A belt tensioner's arm needs a spring that turns it clockwise, seen from above, with 22 to 27 N m at rest and 32 to 39 N m after the arm is forced back by 30°. It stands on a floor, under a ceiling 55 mm higher, between cylinders of 37 and 58 mm diameter. A flat abutment in the housing meets its lower end, and a flat tab on the arm its upper end. Both faces are centred 25 mm from the axis; at rest the upper one lies 90° anticlockwise of the lower. Each end turn has three rests and a wall that takes outward push. Wire is stocked in even millimetre sizes only, and bending stress should stay below 1,450 MPa. The engine bay reaches 120 °C; 150,000 are needed a year.

The abutments can only push, so the ends are cut off plain and the load opens the coil. Pushing the arm clockwise that way calls for a left-handed helix.

It is 6 mm square spring steel, on a 25 mm mean radius when mounted at rest. The 90° between the faces fixes the odd three quarters of a turn. With 6.75 turns the rate is about 0.35 N m per degree, so 70° of preload gives 24.5 N m and another 30° gives 35 N m. One turn more would stand 56 mm high and hit the ceiling.

The program draws the spring mounted, with the arm at rest. Coiled to that shape it would give no torque there. So I coil it with the preload's 70° more: 6.94 turns at the same pitch, on a 24.3 mm mean radius, with the upper end only 20° anticlockwise of the lower.

Stress is 35,000 / 36 mm³ = 970 MPa, about 1,110 MPa with curvature and the 0.8 mm edge radii. Round 6 mm wire would exceed the limit.

The pitch of 6.5 mm keeps 0.5 mm between turns, so they do not rub. Forcing the arm back grows the coil by only 0.6 mm on its 56 mm outside diameter.

CAD program (FreeCAD, mm):

```python
"""Torsion spring, drawn mounted with the arm at rest, not as coiled. Left-handed, with plain cut ends; the arm unwinds it.
The lower end lies on the x axis, its centre 3 mm above the floor."""

import FreeCAD as App
import Part
from FreeCAD import Vector

WIRE = 6
WIRE_EDGE = 0.8
COIL_R = 25
COIL_PITCH = 6.5
TURNS = 6.75

coil = Part.makeHelix(COIL_PITCH, COIL_PITCH * TURNS, COIL_R, 0, True)  # as mounted; free, the preload's extra 70° of wrap makes it 1.3 mm longer, so once mounted it pushes the arm up with 27 N

# the flat core of the section, grown by the edge radius to round its corners
c = WIRE / 2 - WIRE_EDGE
core = Part.makePolygon([
    Vector(COIL_R - c, 0, -c),
    Vector(COIL_R + c, 0, -c),
    Vector(COIL_R + c, 0, c),
    Vector(COIL_R - c, 0, c),
    Vector(COIL_R - c, 0, -c),
])
section = Part.Face(core).makeOffset2D(WIRE_EDGE).Wires[0]

result = Part.Wire(coil.Edges).makePipeShell([section], True, True)
Part.show(result)
```
